Etch gas at up to 3 bar goes through this line from a rear connector to a flow controller, both with weld ends for 6.35 mm tube; 20 lines are needed a year, and the gas must stay clean and dry. From the connector's end as datum (x right, y rearward, z up), it leaves forward and ends at (78, −83, 1237.5), entering from above; on the way, clamps hold it against the outer faces of two beams, one above the other, at (−66, −58, 511) and (−66, −92, 1133), with other tubes 9 mm away on centres. A shelf bracket bars the way outward from z 230 to 266, a door closes the side at x −73, and the way back in lies between the upper beam's top at z 1168 and a frame tube at z 1274.

I make the line from one piece of electropolished 316L tube, 6.35 × 0.9, about 1.5 m long. With bends instead of elbows it has only its two end welds, so few places can leak or hold moisture.

It runs forward by 58, rises to z 189 and turns outward there, below the shelf bracket. It then climbs along the beams at x −66, where its outside stays 3.7 mm from the door.

The upper clamp lies 34 mm further forward than the lower one. The tube makes up that distance on a slant from z 594 to 1064, only about 4 degrees, so it needs no tight offset.

At z 1257 it crosses inward between beam and frame tube. A slight swing brings it into line with the controller before it turns down.

All bends have one radius, 14 mm. This suits one bending tool and leaves 5.5 mm straight at the last weld.

The model, in FreeCAD:

```python
"""Second gas riser."""

import math

import FreeCAD as App
import Part
from FreeCAD import Vector


def row(n, pitch, middle=0):
    return [middle + (k - (n - 1) / 2) * pitch for k in range(n)]


BAY_X = 280
DEPTH = 630
POST_D = 50
REAR_Y = DEPTH - POST_D
BEAM_W = 38
BEAM_X = 244
SMALL_TUBE = 6.35
SMALL_WALL = 0.9
PLATE_Y = REAR_Y + 4
GAS_PLATE_T = 6
GAS_X = -354
GAS_STANDOFF = 30
GAS_BACK = PLATE_Y - GAS_STANDOFF
GAS_AXIS = 28
SMALL_BEND = 14
GAS_Y = GAS_BACK - GAS_PLATE_T - GAS_AXIS
GAS_PITCH = 48
GAS_LINES = [GAS_X + k * GAS_PITCH for k in (-2, -1, 1, 2)]
GAS_VALVE_Z = 1318
GAS_VALVE_L = 57
FLOW_L = 124
GLAND_L = 33
FLOW_Z = GAS_VALVE_Z + (GAS_VALVE_L + FLOW_L) / 2
RISER_X, RISER_TOP, RISERS_Y = -BAY_X - BEAM_X - (BEAM_W + SMALL_TUBE) / 2, 1523, row(5, -9, 536)  # at the lower beam; the fifth is the spare line
RISER_SET = RISERS_Y[0] - GAS_Y
RISER_SET_Z = (860, 1330)
RISER_FOOT, RISER_SWING = 455, 45
INLET_X = -480
INLETS_Z = row(5, -36, 230)
INLET_STUB = 27
INLET_Y = DEPTH - INLET_STUB


def bent(points, d, radius, wall=0):
    """Rod or tube along straight runs between the points, with bends of one radius."""
    edges = []
    start = points[0]
    for before, corner, after in zip(points, points[1:], points[2:]):
        u = (corner - before).normalize()
        v = (after - corner).normalize()
        half = u.getAngle(v) / 2
        setback = radius * math.tan(half)
        bend_start = corner - u * setback
        bend_end = corner + v * setback
        bend_mid = corner + (v - u).normalize() * (radius / math.cos(half) - radius)
        edges.append(Part.LineSegment(start, bend_start).toShape())
        edges.append(Part.Arc(bend_start, bend_mid, bend_end).toShape())
        start = bend_end
    edges.append(Part.LineSegment(start, points[-1]).toShape())
    path = Part.Wire(edges)

    def rod(r):
        section = Part.Wire([Part.makeCircle(r, points[0], points[1] - points[0])])
        return path.makePipeShell([section], True, False)

    shape = rod(d / 2)
    if wall:
        shape = shape.cut(rod(d / 2 - wall))
    return shape


def from_first(*points):
    return [Vector(*point) - Vector(*points[0]) for point in points]


def inlet_run(k):
    """From a bulkhead at the rear to the outside of the beams."""
    y, z = RISERS_Y[k], INLETS_Z[k]
    return [(INLET_X, INLET_Y, z), (INLET_X, y, z), (INLET_X, y, RISER_FOOT), (RISER_X, y, RISER_FOOT)]


def riser_path(k):
    x, y = GAS_LINES[k], RISERS_Y[k] - RISER_SET
    swing = [(x - RISER_SWING, y, RISER_TOP)] * bool(k)
    return from_first(*inlet_run(k), (RISER_X, RISERS_Y[k], RISER_SET_Z[0]), (RISER_X, y, RISER_SET_Z[1]), (RISER_X, y, RISER_TOP), *swing, (x, GAS_Y, RISER_TOP), (x, GAS_Y, FLOW_Z + FLOW_L / 2 + GLAND_L))


points = riser_path(1)

result = bent(points, SMALL_TUBE, SMALL_BEND, SMALL_WALL)
Part.show(result)
```
